Seven hydrophones and a camera have to be fixed to an underwater frame, and moved often. All are round, 40 mm in diameter. The hydrophones are 48 long and weigh 100 g. The camera is 66 long and weighs 140 g. Five lie parallel to their frame member and three across it. The camera's front end may stand 50 ahead of the mount's middle.

The members are 25.4 mm square, with a 6.5 mm slot down each face that takes M5 T-nuts. A sensor must come out, or slide and turn for aiming, without the mount leaving the frame. Allow for a 30 N knock on the sensor. We use eight a year, in pool or sea water.

Two separate jobs need two separate screws: one holds the clip to the frame, the other pinches the sensor.

The sensor sits in a slit ring, 14 wide with a 3 mm wall. A tapping screw through two lugs closes the 2 mm slit. The foot is 24 wide, inside the face of a member that runs along the sensor, and runs on past the ring. Its M5 screw lies 17 from the ring's middle, so with the sensor out a driver passes clear of the ring. The screw's button head, 2.75 high, is sunk onto a 4 mm seat (a cap head, 5 high, would foul the sensor), and the foot is hollowed by 0.5 more than the sensor's radius, so the sensor slides over both.

The axis stands 28.5 off the frame. The camera's member runs across it, so a 30 N knock on the camera's end, 50 out, bends the foot at the screw, 67 away. Beside the head's recess 13.5 of the foot's width is left, at least 8.7 thick: 30 x 67 / (13.5 x 8.7² / 6) = 12 MPa at most, a quarter of what PETG bears along its printed layers. The ring's unslit side, 3 x 14, takes at most 30 x 50 / (3 x 14² / 6) = 15 MPa across the layers, about half of what they bear. It is printed solid in PETG, standing on its foot.

The model, in CadQuery:

```python
"""Clip 40. Slit collar for a round sensor along z; its foot lies on the profile at -x."""

import cadquery as cq

M5_HOLE = 5.5
CLIP_WALL, CLIP_WIDE, CLIP_STAND, CLIP_FOOT, CLIP_SEAT, CLIP_SCREW_Z, CLIP_SLIT = 3, 14, 8.5, (11, 24), 4, 17, 2


def clip_lug(d):
    return d / 2 + CLIP_WALL + 4


d = 40

stand = d / 2 + CLIP_STAND
base = cq.Workplane("XY", origin=(0, 0, -CLIP_WIDE / 2))
clip = (
    base.circle(d / 2 + CLIP_WALL)
    .extrude(CLIP_WIDE)
    .union(
        cq.Workplane("XY", origin=(-stand, 0, 0))
        .box(stand, 16, CLIP_WIDE, centered=(False, True, True))
    )
    .union(
        cq.Workplane("XY", origin=(-2, 0, 0))
        .box(16, clip_lug(d) + 4, CLIP_WIDE, centered=(True, False, True))
    )
    .cut(cq.Workplane("XY", origin=(0, 0, -CLIP_WIDE / 2)).circle(d / 2).extrude(CLIP_WIDE))
    .cut(
        cq.Workplane("XY", origin=(1, 0, 0))
        .box(CLIP_SLIT, d, CLIP_WIDE, centered=(True, False, True))
    )
)

# the foot, hollowed to clear the sensor
foot_height = CLIP_WIDE / 2 + CLIP_SCREW_Z + 10
foot = (
    cq.Workplane("XY", origin=(-stand, 0, -CLIP_WIDE / 2))
    .box(*CLIP_FOOT, foot_height, centered=(False, True, False))
    .cut(
        cq.Workplane("XY", origin=(0, 0, -CLIP_WIDE / 2))
        .circle(d / 2 + 0.5)
        .extrude(foot_height)
    )
)

screw = cq.Workplane("YZ", origin=(CLIP_FOOT[0] - stand, 0, CLIP_SCREW_Z))
pinch = cq.Workplane("YZ", origin=(6, clip_lug(d), 0))
result = (
    clip.union(foot)
    .copyWorkplane(screw)
    .cboreHole(M5_HOLE, 10.5, CLIP_FOOT[0] - CLIP_SEAT, CLIP_FOOT[0])
    .copyWorkplane(pinch)
    .hole(3.2, 5)
    .copyWorkplane(pinch)
    .hole(2.3, 16)
)
```
